To set a robot axis to zero, a dial gauge pushes a sprung 3 mm pin into a notch on the next link; this part holds pin, spring and gauge. Measured from its seating face, it screws into an M8×1 hole 10 mm deep, and the gauge screws onto an M10×1 stud whose top is at 18 mm. The pin moves 3.7 mm. Its 4.5 mm clip rests at 13.5 to 14 mm under a bronze bush, 6 mm across and 4 long, pressed in flush with the top. The spring is 4.4 mm across and 12.5 long under the clip. At the tightest seat a wall stands 7.5 mm from the axis. Six go into each robot, 3,000 a year.

Everything here lies on one axis, so the part is turned from bar. At 3,000 a year free-cutting steel 11SMnPb30 keeps the small bores and two threads quick to cut.

The body is 14 mm across and clears the nearby wall by 0.5 mm. Two flats, 12 mm apart, start 3 mm above the seat and leave a full round collar to bear on the face. An undercut of 6.5 mm lets the M8×1 thread finish before the shoulder, and a neck of 8.5 mm does the same below the gauge thread.

Inside, a 6 mm reamed seat takes the bush. A 5.8 mm room runs down to 1 mm above the seat, which gives the spring its 12.5 mm. Below it the pin slides in a 3.02 mm reamed bore 9 mm long. With the bush at the top, the pin is guided at both ends and hardly tilts in the notch.

CAD program (FreeCAD, mm):

```python
"""Gauge cartridge."""

import FreeCAD as App
import Part
from FreeCAD import Vector

LEAD_IN = 0.5
SLIP = 0.02
GAUGE_START = -8
GAUGE = [(8, -2), (6.5, 0), (14, 10), (8.5, 12), (10, 18)]
GAUGE_FLATS = 12
GAUGE_PIN_D = 3
GAUGE_BUSH = (6, 4)
GAUGE_CLIP = (1.9, 4.5, 0.5)
GAUGE_SPRING_FITTED = 12.5
GAUGE_TOP = GAUGE[-1][1]
CLIP_Z = GAUGE_TOP - GAUGE_BUSH[1] - GAUGE_CLIP[2]
SPRING_Z = CLIP_Z - GAUGE_SPRING_FITTED


def stepped(start, steps):
    """The (radius, z) corners of a row of steps with their lead-in chamfers."""
    corners, z0 = [], start
    for k, (d, z1) in enumerate(steps):
        drops = [(d - steps[j][0]) / 2 if 0 <= j < len(steps) else 1 for j in (k - 1, k + 1)]
        before, after = (0 if drop <= 0 else 0.3 if 0.5 <= drop < 1.5 or z1 - z0 < 2 else LEAD_IN for drop in drops)
        if before:
            corners.append((d / 2 - before, z0))
        corners += [(d / 2, z0 + before), (d / 2, z1 - after)]
        if after:
            corners.append((d / 2 - after, z1))
        z0 = z1
    return corners


def spun(corners):
    """A profile of (radius, height) revolved about Z."""
    points = [Vector(0, r, z) for r, z in corners]
    face = Part.Face(Part.makePolygon(points + points[:1]))
    return face.revolve(Vector(0, 0, 0), Vector(0, 0, 1), 360)


bush_r = GAUGE_BUSH[0] / 2
spring_r = (GAUGE_BUSH[0] - 0.2) / 2
pin_r = (GAUGE_PIN_D + SLIP) / 2
bush_z = GAUGE_TOP - GAUGE_BUSH[1]

# bush seat, spring room and pin guide, from the top down
bore = [
    (bush_r, GAUGE_TOP),
    (bush_r, bush_z),
    (spring_r, bush_z),
    (spring_r, SPRING_Z),
    (pin_r, SPRING_Z),
    (pin_r, GAUGE_START),
]
piece = spun(stepped(GAUGE_START, GAUGE) + bore)

# flats
flats = [Part.makeBox(22, 6, 7, Vector(-11, y, 3)) for y in (GAUGE_FLATS / 2, -GAUGE_FLATS / 2 - 6)]
result = piece.cut(flats)
Part.show(result)
```
